This plate carries one row of three springy wire legs on a crawling robot about 4 mm long, and guides three other plates into place during assembly. Distances are from the robot's nose (x) and its axis.

- Wires: 0.025 mm diameter, 3.8 mm long, 3.7 mm of it outside. They leave the plate's outer edge, 0.5 mm from the axis, at x = 0.3, 1.2 and 2.1, slanting 34° outward toward the tail. Each is straight for its first 0.1 mm outside.
- Two bars flank the plate, 0.05 mm apart, from 0.025 to 0.375 mm off the axis. They span x = 0.2 to 3.85 and 0.45 to 3.95.
- Two side plates, 0.03 mm thick, lie at right angles in the plane of the axis. A third plate lies beyond the axis in this plate's own plane. All have slots 0.44 mm long, centred at x = 0.9 and 3.2, reaching 0.2 mm from the axis.
- Load: 2 mN pull on any wire.
- Blood at 37 °C. 30 a year.

The 0.05 mm between the bars takes 0.03 mm foil and a 0.01 mm glue film on each face. I laser-cut it from 301 spring foil, stiff enough to handle.

Two tabs do the guiding. Each is 0.24 mm wide, which leaves 0.1 mm at each side of the slots for the scatter of cut edges. They reach 0.15 mm past the axis, 0.05 mm short of the slot's end, and have 0.06 mm lead-in chamfers. The inner edge stays 0.125 mm off the axis, so it clears the side plates by 0.11 mm. Flush with the bars, at 0.025 mm, it would clear them by only 0.01 mm. That is a tenth of what the tabs get for scatter, so an edge cut proud could hold the side plates off the bars. 0.25 mm of each bar's height stays glued.

Each wire lies on a ramp: 0.1 mm inside the edge and 0.1 mm on a lug beyond it, which ends where the wire may start to bend. That gives π × 0.025 × 0.2 = 0.016 mm² of bond, stressed to 0.13 MPa by the pull. A half-round notch behind each lug stops the epoxy from creeping up the wire.

CAD program (build123d, mm):

```python
"""Lower leg plate."""

import math
from collections import namedtuple
from functools import cache
from build123d import *

BODY_LENGTH = 3.95
BODY_SPAN = 1.0  # over the ribs, which are the edges of the plates
BAR = 0.35
FOIL = 0.03  # stock spring foil
BOND = 0.01  # epoxy between a plate and a bar
LEG_PITCH = 0.9
LUG = 0.1  # a leg's root lies on a ramp, which runs on so far past the crest
SOCKET_WIDTH = 0.1  # the slot over the ramp, which takes the root and its epoxy
SOCKET_SPARE = 0.05  # past the wire's end, for the scatter of its cut length
SPUR_ROOT = 0.3  # from the axis; each rib runs out in a spur behind the tail
SPUR_RADIUS = 0.015
TABS = (0.9, 3.2)
TAB_WIDTH, TAB_HEIGHT = 0.24, 0.15
TAB_PLAY = 0.1  # at each side, for the scatter of laser-cut edges; the heel stands back from the bars' inner faces by as much
TAB_LEAD_IN = 0.06
SLOT_DEPTH = 0.2
CORNER_RADIUS = 0.05  # of slots and reliefs, a little over the beam's
FACE = FOIL / 2 + BOND + BAR
CREST = BODY_SPAN / 2
Leg = namedtuple("Leg", "curl pivot", defaults=(None, LUG))
Plate = namedtuple("Plate", "nose heel first_root angle length seat notch spur legs")
LOWER = Plate(nose=0.2, heel=FACE - BAR + TAB_PLAY, first_root=0.3, angle=34, length=3.7, seat=0.1, notch=0.1, spur=(4.4, CREST),
              legs=(Leg((14, 0.3, 1.0)), Leg((11, 0.5, 1.0), pivot=1.0), Leg((4, LUG, 0.3), pivot=0.3)))


def root_place(plate, i):
    """Where a leg's rear edge leaves the crest; x runs along the leg."""
    return Pos(plate.first_root + i * LEG_PITCH, CREST) * Rot(0, 0, plate.angle)


def plate_sketch(plate):
    """A plate in its row's frame: the spine, with a lug, a notch and a socket for each leg; the first socket is open to the nose."""
    lug_run, lug_rise = LUG * math.cos(math.radians(plate.angle)), LUG * math.sin(math.radians(plate.angle))
    with BuildSketch(mode=Mode.PRIVATE) as outline:
        Polygon((plate.nose, plate.heel), (BODY_LENGTH, plate.heel), (BODY_LENGTH, SPUR_ROOT), plate.spur, (BODY_LENGTH, CREST),
                (plate.nose, CREST), align=None)
        fillet(outline.vertices().sort_by(Axis.X)[-1], SPUR_RADIUS)
        fillet(outline.vertices().sort_by_distance((BODY_LENGTH, SPUR_ROOT))[0], CORNER_RADIUS)
        for i in range(len(plate.legs)):
            with Locations(root_place(plate, i).position):
                Polygon((0, 0), (lug_run, 0), (lug_run, lug_rise), align=None)
                with Locations((lug_run + plate.notch / 2, 0)):
                    Circle(plate.notch / 2, mode=Mode.SUBTRACT)
            with Locations(root_place(plate, i) * Pos(0, SOCKET_WIDTH / 2)):
                SlotCenterToCenter(2 * (plate.seat + SOCKET_SPARE), SOCKET_WIDTH, mode=Mode.SUBTRACT)
        with Locations([(x, 0) for x in TABS]):
            if plate is LOWER:
                with Locations((0, plate.heel)):
                    Rectangle(TAB_WIDTH, plate.heel + TAB_HEIGHT, align=(Align.CENTER, Align.MAX))
                    with GridLocations(TAB_WIDTH + 2 * CORNER_RADIUS, 0, 2, 1):
                        Circle(CORNER_RADIUS, mode=Mode.SUBTRACT)
                chamfer(outline.vertices().group_by(Axis.Y)[0], TAB_LEAD_IN)
            else:
                RectangleRounded(TAB_WIDTH + 2 * TAB_PLAY, 2 * SLOT_DEPTH, CORNER_RADIUS, mode=Mode.SUBTRACT)
    return outline.sketch


@cache
def leg_plate(plate):
    with BuildPart() as foil:
        with BuildSketch():
            add(plate_sketch(plate))
        extrude(amount=FOIL)
    return foil.part


result = leg_plate(LOWER)
```
